- Contact in a car charging connector: takes a 6 mm round pin and passes 16 A without limit.
- Datum: the socket's mouth; sizes run back from it, in mm.
- Housing bore: at least 8.8 across up to 26, then a step to 10.4. The step stops the socket going forwards.
- A retainer stops it going backwards at 32.
- An O-ring 8 x 1.5 seals it in the wider bore.
- A sprung steel hoop, 0.4 thick, 2 wide and 7.4 inside when fitted, presses the contact onto the pin, between 0.8 and 3.
- At the back: a 2.5 mm² stranded core, crimped.
- Outdoor use, many matings. 90,000 a year.

The steel hoop supplies the lasting spring force, so the body can be plain brass C260, turned from bar and silver plated for a low contact resistance.

Two crossed cuts, 0.6 wide and 17 long, make four fingers. Only the first 3 mm grips, at 5.8 mm on a 6 mm pin; behind that the bore opens to 6.3 so the pin runs free. A chamfer leads the pin in. The hoop snaps into a groove 2.2 wide round the fingers. Their section is about 15 mm² at this groove, so 16 A is no strain.

The collar, 10.2 across from 26 to 32, takes the pin's push and pull in the housing. Its groove, 8 across and 2 wide, squeezes the O-ring by a fifth.

The barrel is 4.5 across with a 2.6 bore, 7 deep. The metal between the two bores stays solid, so no water creeps through.

CAD program (OpenSCAD, mm):

```openscad
// Power socket.

$fn = 96;

eps = 0.01;

SEAL_GAP = 2;

pin = 6;
body = 8;
grip = 5.8;
depth = 25;
slit = 17;
neck = 26;
seat = 6;
collar = 10.2;
groove = 8;
barrel = 4.5;
wire = 2.6;

SOCKET_BARREL = 12;
SOCKET_LAND = 3;
SOCKET_RELIEF = 0.3;
WIRE_DEPTH = 7;
SLIT_W = 0.6;
LEAD_IN = 0.3;
HOOP_SEAT = 7.4;
HOOP_GROOVE = [0.8, 3];

back = neck + seat;
end = back + SOCKET_BARREL;
relief = pin + SOCKET_RELIEF;
seal = neck + (seat - SEAL_GAP) / 2;

// (diameter, z) from the mouth to the end of the wire barrel.
socket_outside = [
    [body - 0.4, 0], [body, 0.2], [body, neck],
    [collar, neck], [collar, back],
    [barrel, back], [barrel, end - 0.2], [barrel - 0.4, end]
];

// (diameter, z) from the wire hole back to the mouth.
socket_inside = [
    [wire, end], [wire, end - WIRE_DEPTH], [0, end - WIRE_DEPTH],
    [0, depth], [relief, depth], [relief, SOCKET_LAND],
    [grip, SOCKET_LAND], [grip, LEAD_IN], [grip + 2 * LEAD_IN, 0]
];

// A round body from (diameter, z) corners.
module turned(profile) {
    rotate_extrude()
        polygon([for (p = profile) [p[0] / 2, p[1]]]);
}

module make_ring(bore, outside, z0, z1) {
    turned([[bore, z0], [outside, z0], [outside, z1], [bore, z1]]);
}

difference() {
    turned(concat(socket_outside, socket_inside));

    make_ring(groove, collar + 1, seal, seal + SEAL_GAP);
    make_ring(HOOP_SEAT, collar, HOOP_GROOVE[0], HOOP_GROOVE[1]);

    for (a = [0, 90])
        rotate([0, 0, a])
            translate([-collar / 2, -SLIT_W / 2, -eps])
                cube([collar, SLIT_W, slit + eps]);
}
```
